A spring-loaded pin locks the height of a telescoping steel column, and this part houses it on the column's flat outer face. All distances run outward from that face, along the axis of a 12.3 mm hole through which the 12 mm pin passes. The pin's collar, 17 mm in diameter and 5 mm long, rests on the face. A spring of 15 mm outside diameter follows and needs 28 mm of length. A cap with an M20 x 2.5 shank, 24 mm long under its head, closes the outer end and takes the spring's thrust. The spring pushes with up to 28 N, and a hand may tug the pin against the cap with 200 N. The column's load does not pass through this part. It is used indoors, is wiped with disinfectant and must stay on the column for good. We need 150 a year.

The stack fixes the length: 5 mm of collar, 28 mm of spring and 24 mm of cap shank make 57 mm.

The part has to stay on a steel column, so I make it of mild steel and weld it on, then paint it with the column. It is turned from round bar.

The bore is 17.5 mm, which is also the tapping drill for M20. One drilled hole therefore guides the 17 mm collar with 0.25 mm a side and takes the thread at its outer end. The thread runs 28 mm deep, 4 mm more than the shank, so the cap seats on its head and not on the end of the thread.

An outside diameter of 31.75 mm leaves 5.9 mm of wall outside the thread and a broad foot for the weld.

The part in CadQuery (millimetres):

```python
"""Pin barrel."""

import cadquery as cq

CORE = {3: 2.5, 4: 3.3, 5: 4.2, 6: 5, 8: 6.8, 10: 8.5, 12: 10.2, 16: 14, 20: 17.5, 22: 20.5}
BARREL_D = 31.75
BARREL_L = 57
CAP_THREAD = 24

result = (
    cq.Workplane("XY")
    .circle(BARREL_D / 2)
    .circle(CORE[20] / 2)
    .extrude(BARREL_L)
    .cut(
        cq.Workplane("XY", origin=(0, 0, BARREL_L))
        .circle(20 / 2)
        .extrude(-(CAP_THREAD + 4))
    )
)
```
